Each brush roller of a floor scrubber is driven from one end by a short shaft, which the roller must slide onto and off without tools. Measured outward from the inner face of the first bearing, two bearings of 8 mm bore fill 0 to 14 mm, and a belt pulley fills 14 to 25.3 mm; its 8 mm bore is round for the first 1 mm and D-shaped from there on, with the flat 3.4 mm from the axis. On the other side the roller's end face is at −3 mm; it has an 8 mm bore 20 mm deep, crossed by a slot 3.5 wide, 22 long and 7 deep. The roller turns at 750 rpm, and a jam can put 3 Nm on one shaft. Dirty water reaches it, and 8,000 are made a year.

Stainless 303 turns freely and resists the water, so the shaft is turned from bar in two collet set-ups.

- **Bearing end.** It is 7.98 mm across, a sliding fit that is fixed with retaining compound. A collar 10 mm across and 2 mm thick stops against the first bearing and sets the shaft's place.
- **Pulley end.** A milled flat, 3.4 mm from the axis and 10.5 mm long, carries the torque.
- **Roller end.** The nose is 7.7 mm in an 8 mm bore, with a tapered tip, so the roller finds it blind. A reamed 3 mm cross hole takes a pin that engages the roller's slot.

The cross hole is the weakest place in torsion. There the section modulus is about π × 7.7³/16 − 3 × 7.7²/6 = 60 mm³, so 3 Nm give a nominal 50 MPa.

The part in build123d (millimetres):

```python
"""Drive shaft. z runs outward from the middle of the collar, so the first bearing's inner face lies at z = 1."""

import math
from functools import cache
from build123d import *

def shape(*corners):
    """A closed outline through (u, v) or (u, v, radius)."""
    points, runs = [Vector(c[0], c[1]) for c in corners], []
    for k, corner in enumerate(corners):
        p, r = points[k], corner[2] if len(corner) > 2 else 0
        a, b = (points[k - 1] - p).normalized(), (points[(k + 1) % len(points)] - p).normalized()
        half = math.acos(max(-1, min(1, a.dot(b)))) / 2
        runs.append((p + a * (r / math.tan(half)), p + (a + b).normalized() * (r / math.sin(half) - r), p + b * (r / math.tan(half))) if r > 0 else (p,))
    edges = []
    for run, after in zip(runs, runs[1:] + runs[:1]):
        edges += [Edge.make_three_point_arc(*run)] if len(run) == 3 else []
        edges += [Edge.make_line(run[-1], after[0])] if (after[0] - run[-1]).length > 1e-6 else []
    face = Face(Wire(edges))
    return face if face.normal_at().Z > 0 else shape(*corners[::-1])


def rect(u0, u1, v0, v1, r=0):
    return shape((u0, v0, r), (u1, v0, r), (u1, v1, r), (u0, v1, r))


def disc(d, at=(0, 0)):
    return Face(Wire.make_circle(d / 2, Plane((*at, 0))))


PLANES = {"x": Plane.YZ, "y": Plane.XZ, "z": Plane.XY}  # sketches are in (y, z), (x, z) and (x, y)


def prism(face, on, a, b, draft=0):
    """The sketch drawn out from a to b along an axis, or along a plane's normal; it narrows toward b."""
    plane, sign = (PLANES[on], -1 if on == "y" else 1) if isinstance(on, str) else (on, 1)
    start, way = face.moved(plane.offset(a * sign).location), plane.z_dir * ((b - a) * sign)
    start = start if start.normal_at().dot(way) > 0 else -start
    return Solid.extrude_taper(start, way, draft) if draft else Solid.extrude(start, way)


def pad(faces, on, a, b, draft=0, mode=Mode.ADD):
    add([prism(face, on, a, b, draft) for face in (faces if isinstance(faces, list) else [faces])], mode=mode)


def pocket(faces, on, a, b, draft=0):
    pad(faces, on, a, b, draft, Mode.SUBTRACT)


def turned(*corners):
    """A section in (radius, z), revolved about z."""
    return Solid.revolve(shape(*corners).moved(Plane.XZ.location), 360, Axis.Z)


DRIVE_SHAFT = ((0, -17), (2.9, -17), (3.85, -15), (3.85, -1), (5, -1), (5, 1), (3.988, 1), (3.988, 26), (3.5, 26.5), (0, 26.5))  # 8 f7, set in its bearings with retaining compound
DOG_Z, SHAFT_FLAT = -6, (3.4, 16)


@cache
def make_drive_shaft():
    with BuildPart() as part:
        add(turned(*DRIVE_SHAFT))
        pocket(rect(SHAFT_FLAT[0], 6, -5, 5), "z", SHAFT_FLAT[1], DRIVE_SHAFT[-1][1])
        pocket(disc(3, (0, DOG_Z)), "x", -5, 5)
    return part.part


result = make_drive_shaft()
```
